- Needed: 1,000 a year, for the charging socket of a rescue buoy.
- Job: keeps water out of the gaps round two charging contacts, and presses the plastic socket onto the hull without rattle.
- It lies on the socket's floor, an oval of 40 x 23 mm. Datum: the oval's centre. A nose of radius 5 mm, centred 12 mm above the datum, cuts into the oval's upper edge.
- Two contacts pass through, 9 mm to either side of the datum. Their necks are 5.5 mm thick, and the holes in the floor 5.7 mm.
- The contacts' heads, 7.5 mm across, come to rest 1.2 mm above the floor.
- It meets salt water and sun, and carries 42 V between the contacts.

Each head overlaps the hole in the floor by only 0.9 mm all round, so the seal has to be soft and stay in place. Silicone sheet insulates, and stands salt and sun.

The sheet is 1.5 mm thick. The heads stop 1.2 mm above the floor, which squeezes it by a fifth.

The pad closes the gaps only from the front. Were the socket's back to lie bare on the polyethylene hull, water would creep under it and into the gaps from behind. So an unbroken 1 mm bead of solvent-free butyl sealant, which sticks to polyethylene, goes round the socket's back, 5 mm inside its edge. It is pressed by hand to about 0.2 mm before the contacts are screwed in, and spreads to a band 4 mm wide, clear of the contacts. It lifts the floor by the same 0.2 mm, so at first the heads squeeze the pad to 1 mm, by a third, which silicone bears. As the butyl yields, the socket settles toward the hull, and the squeeze toward a fifth.

Two loose washers could slip off such narrow rings. One pad that fills the floor is located by the recess. Its outline is 0.2 mm inside the wall all round, 39.6 x 22.6 mm, and is cut out for the nose, so it can't go in upside down. The holes are 5.5 mm, the size of the necks.

The outline is flat with square edges, so a steel-rule die cuts it in one stroke.

The part in CadQuery (millimetres):

```python
"""Socket pad."""

import cadquery as cq

SOCKET_WIDE = 47
SOCKET_HIGH = 30
CONTACT_Y = 9
PAD = 1.5  # it seals the front only; a bead of butyl seals the socket's back
CONTACT_NECK = 5.5


def socket_plan(inset):
    """The oval of the charging socket; its inside is keyed by a nose at the top."""
    return (
        cq.Sketch()
        .slot(SOCKET_WIDE - SOCKET_HIGH, SOCKET_HIGH - 2 * inset)
        .push([(0, SOCKET_HIGH / 2 - 3)])
        .circle(1.5 + inset, mode="s")
        .reset()
    )


pad = (
    cq.Workplane("XY")
    .placeSketch(socket_plan(3.7))
    .extrude(PAD)
    .faces(">Z")
    .workplane(origin=(0, 0, PAD))
    .rarray(2 * CONTACT_Y, 1, 2, 1)
    .hole(CONTACT_NECK)
)

result = pad
```
